A delivery robot's battery needs a seat that keeps it from shifting. The pack is 140 mm wide (x), 180 mm long (y) and 118 mm high, and weighs 5 kg. It is lifted in and out from above by its handle, and a padded lid holds it down.

The seat goes on a flat, level steel plate. Measured from the pack's centre, the plate has M4 threads at (±80, ±77). There is 40 mm free beside the pack's long sides, up to 64 mm either way from their middle, and 12 mm at its ends. The corners are tighter. At the -y end, a bumper switch on each side comes within 5.5 mm of the pack's long side, from 7 mm above the plate upward, and its bracket's foot lies on the plate 8.8 mm from the pack's corner. At the +y end, the plate stops 18 mm from the long sides. Braking pushes the pack with 7.5 N; when the robot is laid on its side for repairs, the whole 49 N rests on the seat's edge. Dry, indoors. One per robot, 2,000 a year.

Only sideways location is asked for, since the lid holds the pack down. So this is a shallow tray, cut and bent from 1.5 mm DC01 and zinc plated, with no welds.

Four lips, each 110 mm long, stand 25 mm above the plate and leave 0.6 mm of play on every side of the pack. They are shorter than the pack's sides, which leaves the corners open: the bends never meet, and there is room for four ears. The ears reach out past the ends of the long-side lips to the M4 threads, so the screw heads lie beside the pack and not under it. An ear and its screw head are 3.7 mm high together, which keeps them below the bumper switches.

With the robot on its side, 49 N at the top of a lip gives 49 × 23.5 = 1,150 N mm. Over a section of 110 × 1.5² / 6 = 41 mm³ that is 28 MPa.

The part in FreeCAD (millimetres):

```python
"""Battery tray."""

import math
import FreeCAD as App
import Part
from FreeCAD import Vector

CLEAR = {3: 3.4, 4: 4.5, 5: 5.5, 6: 6.6}  # clearance holes


def both(*points):
    """Each point and its mirror image across x = 0."""
    return [(side * p[0], *p[1:]) for p in points for side in (-1, 1)]


def four(x, y):
    return both((x, -y), (x, y))


SHEET_T = 1.5  # also the inside radius of the bends
BATTERY = (140, 180, 118)
BATTERY_PLAY = 0.6
BATTERY_SCREWS = four(80, 77)


def bend_block(length, width, bottom, top, radius):
    """A block centred on the z axis, its two bottom edges along y rounded."""
    block = Part.makeBox(length, width, top - bottom, Vector(-length / 2, -width / 2, bottom))
    edges = [e for e in block.Edges
             if abs(e.CenterOfMass.z - bottom) < 1e-6 and abs(e.CenterOfMass.y) < 1e-6]
    return block.makeFillet(radius, edges)


def bent_strip(inside, width, height, thickness=SHEET_T):
    """A strip of sheet along x, bent up at both ends."""
    outer = bend_block(inside + 2 * thickness, width, 0, height, 2 * thickness)
    inner = bend_block(inside, width, thickness, height, thickness)
    return outer.cut(inner)


def rounded_plate(length, width, radius, x=0, y=0):
    """A flat piece of sheet with rounded corners, centred on x, y."""
    plate = Part.makeBox(length, width, SHEET_T, Vector(x - length / 2, y - width / 2, 0))
    edges = [e for e in plate.Edges if abs(e.CenterOfMass.z - SHEET_T / 2) < 1e-6]
    return plate.makeFillet(radius, edges)


TRAY_LIP_W, TRAY_LIP_H, TRAY_EAR = 110, 25, (32, 14)


def tray_floor():
    """The flat between the four lips, with its ears."""
    floor = rounded_plate(BATTERY[0] - 6, BATTERY[1] - 6, 2)
    ears = [rounded_plate(*TRAY_EAR, 4, x - math.copysign(TRAY_EAR[0] / 4, x), y)
            for x, y in BATTERY_SCREWS]
    return floor.multiFuse(ears).removeSplitter()


strip_x, strip_y = [bent_strip(size + 2 * BATTERY_PLAY, TRAY_LIP_W, TRAY_LIP_H)
                    for size in BATTERY[:2]]  # along x and y
strip_y = strip_y.rotated(Vector(0, 0, 0), Vector(0, 0, 1), 90)

tray = tray_floor().multiFuse([strip_x, strip_y]).removeSplitter()
for x, y in BATTERY_SCREWS:
    tray = tray.cut(Part.makeCylinder(CLEAR[4] / 2, SHEET_T + 2, Vector(x, y, -1)))

result = tray
Part.show(result)
```
